Three circuit boards and a radio receiver in a mower's electrics box need one carrier that fits as a unit and leads heat into the box's 2 mm steel front wall. Positions are from the centre line, left positive, and above ground. Two 130 × 110 mm motor drivers, 37 A each, are centred at -66 and -202, 543 high, with M3 holes 5 mm in from their corners; a 180 × 100 control board is centred at 95, with six such holes, three along each long edge; the receiver, 28 wide, sits at 205. The drivers' heat arrives through 72 × 38 blocks bonded on behind them. Two M6 screws come through the wall at -240 and 50, 570 high, and a cable grommet begins at 245. It shakes with the engine; 300 a year.

Heat decides the material: aluminium conducts more than twice as well as steel. I take 3 mm 5052-H32, laser-cut and left bare, since paint would only slow the heat. The alloy is ductile enough for pressed-in fasteners.

The plate is 498 × 116 mm, from -273 to 225. That backs all three boards and the receiver, keeps 20 mm from the grommet, and spreads the drivers' heat over 578 cm² of wall. How warm the transistors get has to be measured.

Fourteen 4.2 mm holes take pressed-in standoffs, eight for the drivers and six for the control board. Two 8.7 mm holes take pressed-in M6 nuts, so the wall's screws are driven from outside and nobody has to reach behind the boards. The back stays flat against the wall, and corners have a 5 mm radius. Everything is mounted on the bench, then fitted with two screws.

CAD program (CadQuery, mm):

```python
"""Board plate."""

import cadquery as cq

PLATE = 3
CLINCH_HOLE = {3: 4.2, 6: 8.7}
SIDES = (1, -1)  # left, right
WALL_SCREWS = [(-240, 570), (50, 570)]
BOARD_PLATE_X = (-273, 225)
BOARD_Z = 543
BOARD_PLATE_H = 116
DRIVER_BOARD = (130, 110)
DRIVER_X = (-66, -202)
CONTROL_BOARD = (180, 100)
CONTROL_X = 95
BOARD_INSET = 5


def board_holes(size):
    columns = (1, 0, -1) if size == CONTROL_BOARD else SIDES
    return [(s * (size[0] / 2 - BOARD_INSET), t * (size[1] / 2 - BOARD_INSET)) for s in columns for t in SIDES]


BOARD_POSTS = [(x + u, BOARD_Z + v) for x, size in [*((x, DRIVER_BOARD) for x in DRIVER_X), (CONTROL_X, CONTROL_BOARD)] for u, v in board_holes(size)]

plate = (
    cq.Workplane("XY", origin=(sum(BOARD_PLATE_X) / 2, BOARD_Z, 0))
    .box(BOARD_PLATE_X[1] - BOARD_PLATE_X[0], BOARD_PLATE_H, PLATE, centered=(True, True, False))
    .edges("|Z")
    .fillet(5)
    .faces(">Z")
    .workplane(origin=(0, 0, 0))
    .pushPoints(WALL_SCREWS)
    .hole(CLINCH_HOLE[6])
    .faces(">Z")
    .workplane(origin=(0, 0, 0))
    .pushPoints(BOARD_POSTS)
    .hole(CLINCH_HOLE[3])
)

result = plate
```
